- Guides a tendon round the first joint of a robot's finger and sets its lever there.
- Runs freely on a fixed 3 mm steel pin, through a quarter turn at a time, and is never oiled.
- Tendon: polyethylene cord, 0.6 diameter, one full turn round the sheave, so that two strands lie side by side. Its middle must run 7.9 from the pin's axis.
- It shares a 7.4 mm slot with a spring on a sleeve 4 wide.
- The nearest wall is 9.2 from the pin's axis.
- Pull in the tendon: 81 N at most in steady work, 163 N at the motor's peak. One strand comes from the palm and the other runs on down the finger, so they pull opposite ways while the joint is straight. It bends 62 degrees back from there and 27 forward.
- The hand is dark, and the sheave can be seen.
- 320 a year.

A small round piece that runs dry on a steel pin is a job for free-cutting brass: turned from bar, its bore reamed, then blackened to match the hand.

The groove's floor has a radius of 7.6, which puts the middle of a 0.6 mm cord at 7.9. Two strands need 1.2 of width and the groove gives 1.4, so they lie beside each other and don't climb. The flanges rise to 8.8, twice the cord's thickness above the floor, and stay 0.4 off the wall.

The spring's sleeve leaves 3.4 of the slot. The sheave takes 3.0, which makes each flange 0.8 thick.

The bore is 3.1. The strands load the pin most with the joint bent 62 degrees back: 2 x 163 x sin 31° = 168 N at peak, or 168 / (3 x 3) = 19 MPa, and half of that in steady work. At such slow, short swings I accept that for brass on steel. Wear is to be tested.

The model, in FreeCAD:

```python
"""Knuckle sheave."""

import FreeCAD as App
import Part
from FreeCAD import Vector

PIN_D = 3
lever, rim = 7.9, 8.8
TENDON_D = 0.6
SHEAVE_W = 3
SHEAVE_GROOVE = 1.4
SHEAVE_BORE = PIN_D + 0.1

bore, root, half, groove = SHEAVE_BORE / 2, lever - TENDON_D / 2, SHEAVE_W / 2, SHEAVE_GROOVE / 2

disc = Part.makeCylinder(rim, SHEAVE_W, Vector(0, 0, -half))
groove_ring = Part.makeCylinder(rim + 1, SHEAVE_GROOVE, Vector(0, 0, -groove)).cut(
    Part.makeCylinder(root, SHEAVE_W, Vector(0, 0, -half))
)
pin_hole = Part.makeCylinder(bore, SHEAVE_W + 2, Vector(0, 0, -half - 1))

result = disc.cut(groove_ring).cut(pin_hole)
Part.show(result)
```
